A trumpet's drain is opened by a small plunger that slides across it. Positions are from the drain's centre along the plunger, plus toward the finger.

- The plunger runs in a reamed bore of 4.5 mm, from -6.5 to +6.5 mm. From there down to the floor at -8.3 mm the bore is 4.3 mm. A 1.2 mm hole through the middle of the floor lets out the air and water under the plunger.
- The drain is 3 mm across and crosses the bore. At rest it must be covered with 1 mm to spare each way; pressed by 4 mm, it must be wholly open.
- A screwed gland stops the plunger at +6.5 mm. Its hole is 3.2 mm and its outer face lies at +12 mm.
- A spring of 2.9 mm outside diameter stands on the floor and pushes with 1 to 2.8 N. It needs 4.8 mm of length when squeezed.
- Oil seals it; there is no pad. It is always wet.
- Two per instrument, 800 a year.

With no pad, the fit has to seal. The main land is 4.47 mm across, 0.03 mm under the bore, and runs from -2.5 to +2.5 mm, so it covers the drain with 1 mm to spare each way. Beside it a 1.8 mm neck runs from +2.5 to +5.5 mm. Pressed by 4 mm, the neck lies exactly across the drain and water passes round it. A second land, 1 mm long, rests against the gland.

The nose below the main land is 4.07 mm across, so it runs free in the narrower end of the bore and meets the floor after 4 mm. The spring sits in a 3.1 mm pocket, 4.8 mm deep from the nose. Squeezed, it lies wholly inside.

The finger's end is a 3 mm stem with a rounded tip. It stands 4.5 mm out of the gland, and 0.5 mm when pressed. All of it is turned in one piece from 303 stainless steel, which cuts well and stands the water.

CAD program (CadQuery, mm):

```python
"""Key button. The plunger: nose, land, neck, land and button."""

import cadquery as cq

EDGE = 0.2
KEY_BUTTON_D = 3
KEY_PROUD = 0.5
DRAIN_D, KEY_COVER, KEY_NECK_D = 3, 1, 1.8  # the plunger covers the drain, and its neck uncovers it
KEY_BORE = 4.5
KEY_PLAY = 0.03
KEY_GLAND_L = 4.5
KEY_GLAND_T = 1
KEY_POCKET_D, KEY_POCKET_L = 3.1, 4.8
KEY_NOSE_L = 1.8  # the plunger's nose runs free in the end of the bore, where the reamer doesn't reach
KEY_LIFT = DRAIN_D + KEY_COVER
KEY_LAND = DRAIN_D / 2 + KEY_COVER
KEY_NOSE_Z, KEY_GLAND_Z = -KEY_LAND - KEY_NOSE_L, KEY_LAND + DRAIN_D + KEY_COVER
KEY_MOUTH_Z = KEY_GLAND_Z + KEY_GLAND_L

r, neck, stem, pocket = (KEY_BORE - KEY_PLAY) / 2, KEY_NECK_D / 2, KEY_BUTTON_D / 2, KEY_POCKET_D / 2
top, seat = KEY_MOUTH_Z + KEY_GLAND_T + KEY_LIFT + KEY_PROUD, KEY_NOSE_Z + KEY_POCKET_L
button = (
    cq.Workplane("XZ")
    .polyline([
        (pocket, KEY_NOSE_Z), (r - EDGE, KEY_NOSE_Z), (r - EDGE, -KEY_LAND), (r, -KEY_LAND),
        (r, KEY_LAND), (neck, KEY_LAND), (neck, KEY_LAND + DRAIN_D), (r, KEY_LAND + DRAIN_D),
        (r, KEY_GLAND_Z), (stem, KEY_GLAND_Z), (stem, top), (0, top), (0, seat), (pocket, seat),
    ])
    .close()
    .revolve(360, (0, 0, 0), (0, 1, 0))
    .faces(">Z").edges("%CIRCLE").fillet(0.5)
)

result = button
```
